Please design the piece between a driven shaft and a bought 8 inch wheel. All lengths run outward from the ring on the shaft against which it is clamped.

The shaft is 25 mm and ends at 51 mm. Its 8 mm wide key lies from 7 to 43 mm, with its top 15.5 mm from the axis. A central screw and an end cap of 44 mm press the piece against the ring, so it must stand past the shaft's end. The fixed bearing housing ends at 10 mm; its lip seal, for a 40 mm diameter, runs between 2 and 9 mm. The wheel seats at 45 mm, on a 45 mm pilot through a disc 12 mm thick, and is held by four M10 studs on a 72 mm circle.

Expect 57 N m of torque, 960 N upward, 260 N sideways 188 mm below the axle, and wet grit. 400 a year.

One turned piece of 6061-T6 does it, 53 mm long, so the cap clamps on it and not on the shaft's end.

The nose is 40 mm across for the seal. Bare aluminium would soon be grooved by a lip and grit, so the hub is hard anodised. The nose widens only from 13 mm, which clears the fixed housing by 3 mm.

The wheel's flange is 100 mm across and 16 mm thick. That offers the M10 studs up to 1.6 diameters of thread, which suits soft metal. The side push pulls two of them with about 480 N each. A pilot of 44.9 mm stands 8 mm proud, less than the wheel's 12 mm disc.

The keyway is broached right through, 15.8 mm from the axis to its floor. At 57 N m the key presses with 4,560 N on about 28 x 3 mm, or 54 MPa, so aluminium is enough.

The model, in build123d:

```python
"""Hub. z runs outward along the shaft's axis; the face of the ring, from which the brief measures, lies at z = 87."""

from math import cos, radians, sin
from build123d import *

STUD_CIRCLE, HUB_PILOT = 72, 45
BARREL_L = 97
B6205 = (25, 52, 15, 33.6)
HUB_KEY = (8, 7, 36, 112, 4)
HUB_START, HUB_FACE, HUB_END, HUB_D, HUB_NOSE = 87, 132, 140, 100, 40
ON_BASE = (Align.CENTER, Align.CENTER, Align.MIN)


def ring(d, count, start=0):
    return [(d / 2 * cos(radians(start + 360 * k / count)), d / 2 * sin(radians(start + 360 * k / count))) for k in range(count)]


def outline(points, plane=Plane.XY):
    """A sketch through corners (x, y) or (x, y, radius)."""
    with BuildSketch(plane) as sketch:
        Polygon(*[p[:2] for p in points], align=None)
        for x, y, r in (p for p in points if len(p) == 3):
            fillet(sketch.vertices().sort_by_distance((x, y, 0))[0], r)
    return sketch.sketch


def turn(profile, mode=Mode.ADD):
    """Revolves corners (radius, z) about z."""
    revolve(outline(profile, Plane.XZ), Axis.Z, mode=mode)


def boss(d, z0, z1, spots=((0, 0),), on=Location(), mode=Mode.ADD):
    """Round bosses from z0 to z1 of the place on."""
    with Locations(*[on * Pos(x, y, z0) for x, y in spots]):
        Cylinder(d / 2, z1 - z0, align=ON_BASE, mode=mode)


def holes(d, z0, z1, spots=((0, 0),), on=Location()):
    boss(d, z0, z1, spots, on, Mode.SUBTRACT)


def block(xs, ys, zs, mode=Mode.ADD):
    with Locations((xs[0], ys[0], zs[0])):
        Box(xs[1] - xs[0], ys[1] - ys[0], zs[1] - zs[0], align=Align.MIN, mode=mode)


SHAFT_R = B6205[0] / 2
HUB_OUTSIDE = [(HUB_NOSE / 2 - 1, HUB_START), (HUB_NOSE / 2, HUB_START + 2), (HUB_NOSE / 2, BARREL_L + 3), (25, BARREL_L + 8), (25, HUB_FACE - 16), (HUB_D / 2 - 1, HUB_FACE - 16), (HUB_D / 2, HUB_FACE - 15),
               (HUB_D / 2, HUB_FACE - 1), (HUB_D / 2 - 1, HUB_FACE), (HUB_PILOT / 2 - 0.05, HUB_FACE), (HUB_PILOT / 2 - 0.05, HUB_END - 1), (HUB_PILOT / 2 - 1, HUB_END)]
HUB_BORE = [(SHAFT_R + 0.5, HUB_END), (SHAFT_R, HUB_END - 0.5), (SHAFT_R, HUB_START + 0.5), (SHAFT_R + 0.5, HUB_START)]

with BuildPart() as hub:
    turn(HUB_OUTSIDE + HUB_BORE)
    block((-HUB_KEY[0] / 2, HUB_KEY[0] / 2), (0, SHAFT_R + 3.3), (HUB_START, HUB_END), Mode.SUBTRACT)
    holes(10, HUB_FACE - 16, HUB_FACE, ring(STUD_CIRCLE, 4, 45))

result = hub.part
```
